Two fins on opposite sides of an underwater vehicle's tail must turn as one, although a 5 mm propeller shaft runs between them. This part joins their stocks and takes the push of the steering rod. From the shaft's axis, each stock has a 6 mm neck between 16 and 26 mm, with a 2.5 mm pin hole at 21 mm; a bush flange starts at 26.5 mm. The rod's ball joint is 6 mm wide, centred 23 mm out along the stocks and 16 mm to one side, and takes an M3 screw. A second pair of stocks crosses at right angles 10 mm along the shaft, joined by the same part turned to face it. Travel is ±32° for the first pair and ±26° for the second. The servo can give 1.7 N m, half of it to each fin. It works in salt water, and ten are made a year.

The shape is a crank: two hubs in line, a bow to one side of the shaft, and a tiller. I mill it from brass flat bar, which doesn't rust and takes a clean thread and reamed bores. Both hubs are reamed in line to 6.03 mm, so the stocks don't bind.

The bow's inner face stands 8 mm from the axis. At 32° its nearest corner comes to 8 cos 32° − 6 sin 32° = 3.6 mm, which clears the shaft's 2.5 mm radius.

The hubs are 12 mm thick, but the bow is thinned to 4 mm by cutting away the side that faces the second yoke's bow. At full thickness, two bows 10 mm apart would overlap by 2 mm. Thinned, they still swing toward each other: the outer corner comes 13.5 sin 32° − 2 cos 32° = 5.5 mm past its stocks' axis on the first yoke, and 13.5 sin 26° − 2 cos 26° = 4.1 mm on the second. With both hard over, 0.4 mm is left between them, so the second pair must not be given the first pair's travel. The bow carries the far fin's 0.85 N m in torsion, about 43 MPa in its 4 × 5.5 mm section.

The tiller is 4 mm thick and ends at 20 mm, where the ball's face begins.

The part in OpenSCAD (millimetres):

```openscad
// Yoke.

$fn = 96;
eps = 0.01;

LEAD_IN = 0.5;
BUSH_FLANGE_T = 1;
END_PLAY = 0.5;
BOSS_FOOT = 27.5;
NECK_BORE = 6.03;
ARM = 16;  // from the stocks' axis to the rod's ball; the servo's arm is as long
ROD_H = 23;
BALL_W = 6;
YOKE_HALF = 6;
YOKE_THROAT = 16;
YOKE_TOP = BOSS_FOOT - BUSH_FLANGE_T - END_PLAY;
YOKE_BOW_Y = [8, 13.5];
YOKE_BOW_X = 2;
YOKE_PIN_D = 2.5;
YOKE_PIN_Z = (YOKE_THROAT + YOKE_TOP) / 2;
TILLER_TOP = ROD_H - BALL_W / 2;

// What the lead-in of a bore takes away, from z = 0 down.
module mouth(d) {
    translate([0, 0, -LEAD_IN - eps])
        cylinder(h = LEAD_IN + 2 * eps, r1 = d / 2 - eps, r2 = d / 2 + LEAD_IN + eps);
}

YOKE_ROUND = 2.1;
YOKE_OUTLINE = [  // y, z: two hubs, the bow that passes the propeller shaft, and the tiller
    [-YOKE_HALF, -YOKE_TOP], [YOKE_HALF, -YOKE_TOP],
    [YOKE_BOW_Y[1], -YOKE_PIN_Z], [YOKE_BOW_Y[1], YOKE_THROAT],
    [ARM + 4, YOKE_THROAT], [ARM + 4, TILLER_TOP],
    [YOKE_HALF, TILLER_TOP], [YOKE_HALF, YOKE_TOP],
    [-YOKE_HALF, YOKE_TOP], [-YOKE_HALF, YOKE_THROAT],
    [YOKE_BOW_Y[0], YOKE_THROAT], [YOKE_BOW_Y[0], -YOKE_THROAT],
    [-YOKE_HALF, -YOKE_THROAT],
];
YOKE_CORNERS = [3, 6, 10, 11];  // indices into the outline

function unit(v) = v / norm(v);

// The arc that rounds a square corner p between its neighbours.
function round_corner(before, p, after, r) =
    let (a = unit(before - p), b = unit(after - p), steps = $fn / 4)
    [for (i = [0 : steps])
        let (t = 90 * i / steps)
        p + r * ((1 - sin(t)) * a + (1 - cos(t)) * b)];

module outline() {
    n = len(YOKE_OUTLINE);
    polygon([
        for (k = [0 : n - 1])
            let (p = YOKE_OUTLINE[k])
            each len(search(k, YOKE_CORNERS)) > 0
                ? round_corner(YOKE_OUTLINE[(k + n - 1) % n], p, YOKE_OUTLINE[(k + 1) % n], YOKE_ROUND)
                : [p]
    ]);
}

module yoke() {
    difference() {
        rotate([90, 0, 90])
            linear_extrude(height = 2 * YOKE_HALF, center = true)
                outline();

        // the bow is thinned, so that the two yokes pass each other
        translate([YOKE_BOW_X - 2 * YOKE_HALF, -2 * ARM, -YOKE_THROAT])
            cube([2 * YOKE_HALF, 4 * ARM, 2 * YOKE_THROAT]);

        cylinder(h = 2 * YOKE_TOP + 2 * eps, d = NECK_BORE, center = true);
        for (m = [0, 1])
            mirror([0, 0, m])
                translate([0, 0, YOKE_TOP])
                    mouth(NECK_BORE);

        // spring pins, through hub and neck
        for (z = [-YOKE_PIN_Z, YOKE_PIN_Z])
            translate([0, 0, z])
                rotate([0, 90, 0])
                    cylinder(h = 2 * YOKE_HALF + 2 * eps, d = YOKE_PIN_D, center = true);

        translate([0, ARM, YOKE_THROAT - eps])
            cylinder(h = TILLER_TOP - YOKE_THROAT + 2 * eps, r = 1.5);
    }
}

yoke();
```
